- Keeps fingers off two circuit boards at 400 V inside a robot. It is fitted after the boards are wired, and must come off for service.
- Datum: centre of the larger board, on the shelf's top; x forward, y left, mm.
- Boards: 100 x 100 at the datum; 44 (x) x 60 (y) at x −75, 26 high, giving off heat from a 40 W converter.
- Leads, up to 37.5 above the shelf: to the right at x −44 and −32, to the left at x −43, each up to 3 thick; to the front at y 8 and y 30, each a pair of 2.5.
- A warning lamp at (−8, 45) must be visible from above.
- M3 posts, 8 high: (−87, ±59), (39, ±59).
- Room: shelf from x −104 to 56, y ±65; other wiring crosses 45 above it, and the robot's deck lies 62 above it.
- Five a year.

The leads are already in place when the cover goes on, so it is a hood that drops over them. Each lead or pair gets a slot open at the bottom, 6.5 mm wide and 39 mm high. That passes a pair of leads and stops a finger.

On the right side a strip 5.5 mm wide and 39 mm long hangs between the two slots. At 1.5 mm thick it would be too weak. Even with the board's edge behind it, 30 mm below its root, a 30 N push half-way would bend it with 3/16 x 30 x 30 = 169 N mm. That is 82 MPa, and printed PA12 breaks near 48. The gap would then be 18.5 mm wide and let a finger in.

So the wall round both slots is 4.5 mm thick, over a width of 30 mm and the hood's full height, which makes the strip's root as thick as the strip. Half-way down the strip, and without the board's help, the same push gives 30 x 19.5 = 585 N mm, or 585 / (5.5 x 4.5² / 6) = 32 MPa. Lower down, the board's edge catches the strip once it has bent 2 mm, at 3/2 x 1700 x 4.5 x 2 / 30² = 26 MPa. The thicker wall stands out 3 mm, to y −56.5, well within the shelf.

With five a year and openings on three sides and the top, I print it in nylon powder. PA12 insulates, and away from those two slots a 1.5 mm wall is enough for a guard that carries nothing.

The hood measures 155 x 107 x 43.5 mm, which leaves at least 1.8 mm round the boards and 1.5 mm under the wiring above. For service the deck must come off and that wiring must be unplugged and laid aside first, as the hood has to rise about 38 mm to clear its own leads, and its top then stands 81.5 mm above the shelf. Four ears stand out at the height of the posts, with 3.4 mm holes, while the lower rim rests on the shelf.

Over the converter, five slots of 40 x 2.5 mm let warm air out. An 8 mm hole shows the lamp.

The part in build123d (millimetres):

```python
"""Kicker cover. A hood that drops over the wired boards: each lead passes a slot that is open below.

The origin is on the shelf's top, 3 mm in front of the larger board's centre, so each x of the part is 3 less than in the brief.
Only FIRING_PLUGS and CHARGE_LAMP count from that board's centre, as the brief does.
FIRING is the larger board, CHARGER the converter.
"""

import math
from build123d import *

CLEAR = {3: 3.4, 4: 4.5, 5: 5.5, 6: 6.4, 8: 8.5}  # clearance holes


def spot(place, x=0, y=0, z=0):
    return [round(v, 3) for v in (place * Pos(x, y, z)).position]


BASE_Z = 67
BASE_T = 4
BASE_TOP = BASE_Z + BASE_T
SHELF_X = -27
SHELF_T = 3
SHELF_RISE = 70
SHELF_Z = BASE_TOP + SHELF_RISE
SHELF_TOP = SHELF_Z + SHELF_T
BOARD_T = 1.6
BOARD_RISE = 8
FIRING_PLUGS = {"control": (-44, -28), "cut-out": (-32, -44), "supply": (-43, 10), "charger in": (-44, -6), "charger out": (-30, 34), "capacitor": (37, 30), "coil": (37, 8)}
CHARGE_LAMP = (-8, 45)
HIGH_BOARD = SHELF_TOP + BOARD_RISE
FIRING, CHARGER = Pos(-3, 0, HIGH_BOARD), Pos(-78, 0, HIGH_BOARD) * Rot(0, 0, 90)
COVER, COVER_WALL, COVER_R, COVER_EAR = (155, 107, 43.5), 1.5, 4, 10  # over firing board and charger
COVER_SLOT, COVER_SLOT_H, COVER_VENT, SIGHT_HOLE = 6.5, 39, (40, 2.5), 8  # no opening lets a finger in
COVER_PAD = (30, 3)  # width of the thicker wall round the two right-hand slots, and how far it stands out
COVER_POSTS = [(x, y) for x in (-90, 36) for y in (-59, 59)]

long, wide, high = COVER
at = {name: spot(FIRING, *place) for name, place in FIRING_PLUGS.items()}
with BuildPart() as cover:
    with BuildSketch():
        with Locations((SHELF_X, 0)):
            RectangleRounded(long, wide, COVER_R)
        with Locations(((at["control"][0] + at["cut-out"][0]) / 2, -wide / 2)):
            Rectangle(COVER_PAD[0], 2 * COVER_PAD[1])  # keeps the strip between the two slots from breaking
    extrude(amount=high)
    with BuildSketch(Plane.XY.offset(BOARD_RISE)):
        with Locations(*[(x, y - math.copysign(COVER_EAR / 2, y)) for x, y in COVER_POSTS]):
            SlotCenterToCenter(COVER_EAR, COVER_EAR, rotation=90)
        with Locations(*COVER_POSTS):
            Circle(CLEAR[3] / 2, mode=Mode.SUBTRACT)
    extrude(amount=BOARD_T)
    with BuildSketch():
        with Locations((SHELF_X, 0)):
            RectangleRounded(long - 2 * COVER_WALL, wide - 2 * COVER_WALL, COVER_R - COVER_WALL)
    extrude(amount=high - COVER_WALL, mode=Mode.SUBTRACT)
    with BuildSketch():
        with Locations(*[(SHELF_X + long / 2, at[name][1]) for name in ("capacitor", "coil")],
                       *[(at[name][0], s * wide / 2) for name, s in (("control", -1), ("cut-out", -1), ("supply", 1))]):
            Rectangle(COVER_SLOT, COVER_SLOT)
    extrude(amount=COVER_SLOT_H, mode=Mode.SUBTRACT)
    with BuildSketch(Plane.XY.offset(high)):
        with Locations(tuple(spot(CHARGER)[:2])), GridLocations(6, 0, 5, 1):
            SlotOverall(*COVER_VENT, rotation=90)
        with Locations(tuple(spot(FIRING, *CHARGE_LAMP)[:2])):
            Circle(SIGHT_HOLE / 2)  # the charge lamp shows here
    extrude(amount=-COVER_WALL, mode=Mode.SUBTRACT)

result = cover.part
```
